This wall joins the right wheel's suspension to a low lifting robot's frame; 800 a year. Heights are from the base plate's top, lengths from the wheel's axis, which is 65 mm up. The wall's inner face stands 266 mm from the robot's centreline, and three cross plates are joined to it, 244 and 135 mm ahead and 133 mm behind. A pivot pin with a 17 mm spigot and a 44 mm collar sits 160 mm behind, 65 mm up, and carries up to 4.7 kN, nearly in the wall's plane. A stop pin of 18 mm sits 88 mm further back. The gearmotor's 128 mm flange passes through the wall and swings 3° each way about the pivot. The tyre's inner face is 300 mm from the centreline. The body shell rests 180 mm up on M5 screws, 286 mm out, 60 and 215 mm ahead and behind. A servo drive, safety controller and brake resistor mount inside.

The wall has to hold a pivot, clear a moving motor and carry the shell, so one bent sheet does all three. It is 6 mm S355, laser cut and bent once; tapped holes follow in a jig. The pivot's hole is cut small and reamed there to 17 mm, since the pin's spigot has only 0.04 mm of play in it, closer than a laser holds.

The arch has a 75 mm radius. The flange's 64 mm plus 160 × sin 3° = 8.4 mm of swing leaves 2.6 mm. Above the arch 40 mm of height remains, and the outward lip stiffens it there.

That lip ends 40 mm from the inner face and takes the shell's screws, with two M8 threads for lifting eyes. Swinging up, the tyre would come within a millimetre of the lip's underside, so a notch 9 mm deep and 80 mm long keeps the lip 3 mm inboard of it.

Two 30 mm tabs locate the wall in the base plate for welding. The electrical units screw straight to the steel, which draws off their heat.

The part in build123d (millimetres):

```python
"""Side wall right."""

import math
from build123d import *

HALF_LENGTH = 475
WALL = 3
SHELL_TOP = 218
WHEEL_R = 100
GEAR_FLANGE_D = 128
BASE_TOP = 35
FRAME_T = 6
WALL_Y, WALL_X0, WALL_X1, WALL_TOP, WALL_LIP = 266, -244, 270, SHELL_TOP - WALL, 40
TAB_L, TAB_H, TAB_PLAY = 30, 5, 0.2
WALL_TABS = (-185, 205)
SHELL_SCREWS_X, SHELL_SCREW_Y, EYE_X = (-215, -60, 60, 215), 286, (-170, 170)
PIVOT_X = 160
PIN_SPIGOT_D = 17
STOP_ARM = 88
STOP_PIN_D = 18
STROKE = 60
GEARBOX = 60
GEARBOX_H = 92
DECK_Z = 156
MODULE = 2.5
RING_TEETH = 128
PINION_TEETH = 20
TURN_ANGLE = 205
PINION_R = MODULE * (RING_TEETH + PINION_TEETH) / 2
DRIVE_HOLES = (72, 108)
DRIVE_AT = (208, 160)
SAFETY_HOLES = (70, 108)
SAFETY_AT = (-185, 118)
RESISTOR_PITCH = 124
RESISTOR_AT = (102, 112)
CLAMP_EAR = 15
TURN_CLAMP = (82, 186)


def polar(r, angle):
    return (r * math.cos(math.radians(angle)), r * math.sin(math.radians(angle)))


def corners(dx, dy, centre=(0, 0)):
    return [(centre[0] + i * dx / 2, centre[1] + j * dy / 2) for i in (-1, 1) for j in (-1, 1)]


def rounded(points):
    """A polygon of (x, y, corner radius)."""
    with BuildSketch() as sketch:
        with BuildLine():
            Polyline(*[p[:2] for p in points], close=True)
        make_face()
        for x, y, r in points:
            if r:
                fillet(sketch.vertices().sort_by_distance((x, y, 0))[0], r)
    face = sketch.sketch.faces()[0]
    return face if face.normal_at().Z > 0 else -face


def folded(line, t, r):
    """The section of a bent sheet in XZ. It lies to the left of the line, and all bends are square."""
    ways = [(Vector(b) - Vector(a)).normalized() for a, b in zip(line, line[1:])]
    lefts = [Vector(-w.Y, w.X) * t for w in ways]
    shifts = [lefts[0], *(a + b for a, b in zip(lefts, lefts[1:])), lefts[-1]]
    turns = [0, *(a.cross(b).Z for a, b in zip(ways, ways[1:])), 0]
    near = [(*p, abs(k) * (r + t * (k > 0))) for p, k in zip(line, turns)]
    far = [(p[0] + s.X, p[1] + s.Y, abs(k) * (r + t * (k < 0))) for p, s, k in zip(line, shifts, turns)]
    return Plane.XZ * rounded(near + far[::-1])


def shifted(points, by):
    return [(x + by[0], y + by[1]) for x, y in points]


WALL_H, BEND_R, TYRE_NOTCH = WALL_TOP - BASE_TOP, 8, (18, 80)
WALL_LINE = [(FRAME_T, -TAB_H), (FRAME_T, WALL_H - FRAME_T), (WALL_LIP, WALL_H - FRAME_T)]
LIP_TAPS = {5: SHELL_SCREWS_X, 8: EYE_X}  # M8 for lifting eyes
TURN_AT = polar(PINION_R, TURN_ANGLE)
LIMIT_Z = (DECK_Z - GEARBOX_H + 2, DECK_Z - GEARBOX_H + GEARBOX + STROKE - 2)
LIMIT_PITCH = 20
RESISTOR_HOLES = [(0, k * RESISTOR_PITCH / 2) for k in (-1, 1)]


def wall_taps(side):
    """Tapped holes of the left (-1) or right (1) side wall, by thread: (distance behind the wheel's axis, height above the floor). The floor is BASE_TOP below the top of the base plate."""
    drive = corners(*DRIVE_HOLES[::-1], DRIVE_AT)
    if side < 0:
        return {3: [(TURN_AT[0] + k * LIMIT_PITCH / 2, z) for z in LIMIT_Z for k in (-1, 1)], 4: [(TURN_CLAMP[0] + CLAMP_EAR, TURN_CLAMP[1])], 5: drive}
    return {4: corners(*SAFETY_HOLES, SAFETY_AT) + shifted(RESISTOR_HOLES, RESISTOR_AT), 5: drive}


def side_wall(side):
    """x is outward, z = 0 is the top of the base plate. y runs backward from the wheel's axis; the mirror at the end turns it forward for the right wall. Sketches on face count heights from the floor."""
    face = Plane((-1, 0, -BASE_TOP), x_dir=(0, 1, 0), z_dir=(1, 0, 0))
    with BuildPart() as part:
        extrude(Pos(0, WALL_X0, 0) * folded(WALL_LINE, FRAME_T, BEND_R), WALL_X1 - WALL_X0, dir=(0, 1, 0))
        with BuildSketch(face):
            with Locations((0, BASE_TOP)):
                Rectangle(2 * HALF_LENGTH, 20, align=(Align.CENTER, Align.MAX))
                with Locations(*[(x, 0) for x in WALL_TABS]):
                    Rectangle(TAB_L, 40, mode=Mode.SUBTRACT)
            with Locations((0, WHEEL_R / 2)):  # arch over the gearmotor
                SlotCenterToCenter(WHEEL_R, GEAR_FLANGE_D + 22, rotation=90)
            with Locations((PIVOT_X, WHEEL_R)):
                Circle(PIN_SPIGOT_D / 2)
            with Locations((PIVOT_X + STOP_ARM, WHEEL_R)):
                Circle(STOP_PIN_D / 2 + TAB_PLAY)
            for d, places in wall_taps(side).items():
                with Locations(*places):
                    Circle(d / 2)
        extrude(amount=FRAME_T + 2, mode=Mode.SUBTRACT)
        with BuildSketch(Plane.XY.offset(WALL_H)):  # room for the tyre as its rocker swings
            with Locations((WALL_LIP, 0)):
                RectangleRounded(*TYRE_NOTCH, 5)
        extrude(amount=-FRAME_T, mode=Mode.SUBTRACT)
        for d, places in LIP_TAPS.items():
            with Locations(*[(SHELL_SCREW_Y - WALL_Y, x, WALL_H) for x in places]):
                Hole(d / 2, FRAME_T)
    return part.part


shape = side_wall(1)
about = Plane.XZ

with BuildPart() as part:
    mirror(shape, about=about)

result = part.part
```
